This part closes a small gear module and fixes it in a cast housing; 30,000 a year. x runs from the worm's axis, heights from the housing's machined seat, depth outward from the face toward the gears.

Four 3 mm gear pins, held firmly at their other ends, need support at (−54.4, 21.1), (−39.4, 21.1), (−21.4, 21.1) and (−3.6, 14.7). Three spacers with M3 threads end on the inner face at (−78.6, 11), (−23.6, 39) and (20.9, 19).

On the seat, 8.6 mm out, are M4 threads at x = −57.9 and 25.8, and 3 mm dowels at −65.1 and 19.6. The worm lies 6 below the seat; its 14 mm thrust washer and its bush must stay free. The cover's columns come down there too: two, 9 mm thick, on the seat at x = ±11 and 8.1 mm out, and a thinner one on the bush.

The last gear meshes with a gear on the worm, so its distance from the worm matters most. Its pin carries about 150 N. The module must lift out for service.

The module has to stand upright on a horizontal seat, so the plate is bent: an upright face with two feet turned outward. One 1.5 mm galvanised stamping does both, where separate angles would add joints and scatter. The feet stand either side of the worm, and the edge between them is 6 mm above the seat, clear of the washer.

The last gear's pin stands almost straight above the worm, 20.7 mm up and 3.6 mm aside, so the feet on the seat set the distance to the worm. The front dowel, nearest the last mesh, fits a round 3.05 mm hole and holds the plate lengthwise and in depth. The rear one sits in a slot, 4.3 × 3.1 mm, so it only stops the plate from turning and can't fight the first. Two M4 screws hold the feet, and the module lifts off after them.

Bending scatters by more than a gear mesh allows. The pin holes and the front dowel's hole are therefore reamed after bending, with the plate seated on its feet. The pin holes are 3.1 mm, with a countersink on the gear side, so that the plate finds all four pins at once.

The model, in CadQuery:

```python
"""Frame plate, drawn from the housing's origin: the worm's axis is at x = 38.6 and the seat at y = 25.
The face toward the gears is at z = 0, and z points away from them."""

import math
import cadquery as cq

NOSE_X = 80
SEAM_Z = 19
WORM_MODULE = 1.25
WHEEL_TEETH = 50
WORM_PITCH_D = 14.5
LEAD_ANGLE = math.degrees(math.asin(WORM_MODULE / WORM_PITCH_D))
WORM_LEAD = round(math.pi * WORM_MODULE / math.cos(math.radians(LEAD_ANGLE)), 3)
WHEEL_PITCH_D = WHEEL_TEETH * WORM_LEAD / math.pi
WORM_X, WORM_Z = round((WHEEL_PITCH_D + WORM_PITCH_D) / 2, 1), SEAM_Z
BUSH_W = 12
DECK_Z = WORM_Z + BUSH_W / 2  # the housing's machined seat
DOWEL_SLIP = 0.05
STAGES = [(0.5, 15, 45), (0.5, 15, 45), (0.5, 14, 58), (0.7, 14, 40), (0.7, 18, 42)]  # module, pinion, wheel
STAGE_ANGLES = [0, 0, 0, -20, -80]  # from each pinion to its wheel
MOTOR_FACE = 19.4
PLATE_T = 1.5
SPACER_L = 14
GEAR_PIN_D = 3
GEAR_PIN_SLIP = 0.1
GEAR_PIN_LEAD = 0.4
SPACERS = [(-40, 36), (15, 64), (59.5, 44)]  # M3 screws pass through this plate into the spacers
PLATE_TOP = [(69, 46), (20, 69), (10, 69), (8, 56), (-16, 56), (-22, 60), (-45.5, 60), (-45.5, 31)]
PLATE_CORNER = 1.5
FEET, FOOT_HOLE_Y, FOOT_END, FOOT_CORNER = [(-31.5, -14.5), (54.8, PLATE_TOP[0][0])], 42, 46.8, 3.5
FOOT_SCREWS_X, FOOT_DOWELS_X = (-19.3, 64.4), (-26.5, 58.2)  # the front dowel stands in a reamed hole, and the rear one in a slot
FOOT_DOWEL_D = 3
FOOT_SLOT_W = 3.1
FOOT_SLOT_L = 4.3


def sin(degrees):
    return math.sin(math.radians(degrees))


def cos(degrees):
    return math.cos(math.radians(degrees))


def polar(r, angle, about=(0, 0)):
    return (about[0] + r * cos(angle), about[1] + r * sin(angle))


def gear_train():
    """The six axes from the motor to the worm."""
    axes = [(WORM_X, WORM_Z)]
    for (module, small, large), angle in zip(STAGES[::-1], STAGE_ANGLES[::-1]):
        axes = [polar(-module * (small + large) / 2, angle, axes[0]), *axes]
    return axes


AXES = gear_train()
GEAR_AXES = AXES[1:5]
FOOT_L, FOOT_HOLE_Z = (y - MOTOR_FACE - SPACER_L for y in (FOOT_END, FOOT_HOLE_Y))


def frame_plate_outline(foot_end):
    """With its two feet reaching down to foot_end."""
    low, ((a, b), (c, d)) = PLATE_TOP[-1][1], FEET
    return [*PLATE_TOP, (a, low), (a, foot_end), (b, foot_end), (b, low), (c, low), (c, foot_end), (d, foot_end)]


top = PLATE_TOP[1][1] + 1
bend = 2 * PLATE_T  # outside radius; the inside radius is PLATE_T
sheet = (
    cq.Workplane("YZ")
    .moveTo(DECK_Z + bend, 0)
    .lineTo(top, 0)
    .lineTo(top, PLATE_T)
    .lineTo(DECK_Z + bend, PLATE_T)
    .tangentArcPoint((DECK_Z + PLATE_T, bend), relative=False)
    .lineTo(DECK_Z + PLATE_T, FOOT_L + 1)
    .lineTo(DECK_Z, FOOT_L + 1)
    .lineTo(DECK_Z, bend)
    .tangentArcPoint((DECK_Z + bend, 0), relative=False)
    .close()
    .extrude(NOSE_X, both=True)
)
outline = (
    cq.Workplane("XY")
    .polyline(frame_plate_outline(DECK_Z - 5))
    .close()
    .extrude(FOOT_L)
    .edges("|Z")
    .fillet(PLATE_CORNER)
)
plate = sheet.intersect(outline).edges("|Y").edges(">Z").fillet(FOOT_CORNER)

plate = plate.cut(cq.Workplane("XY").pushPoints(SPACERS).circle(3.4 / 2).extrude(PLATE_T))

# the pin holes are countersunk on the face toward the gears
plate = (
    plate.copyWorkplane(cq.Workplane("YX"))
    .pushPoints([(y, x) for x, y in GEAR_AXES])
    .cskHole(GEAR_PIN_D + GEAR_PIN_SLIP, GEAR_PIN_D + 2 * GEAR_PIN_LEAD, 90, depth=PLATE_T)
)

foot_holes = (
    cq.Workplane("XZ", origin=(0, DECK_Z, FOOT_HOLE_Z))
    .pushPoints([(x, 0) for x in FOOT_SCREWS_X])
    .circle(4.5 / 2)
    .moveTo(FOOT_DOWELS_X[0], 0)
    .slot2D(FOOT_SLOT_L, FOOT_SLOT_W)
    .moveTo(FOOT_DOWELS_X[1], 0)
    .circle((FOOT_DOWEL_D + DOWEL_SLIP) / 2)
    .extrude(-PLATE_T)
)

result = plate.cut(foot_holes)
```
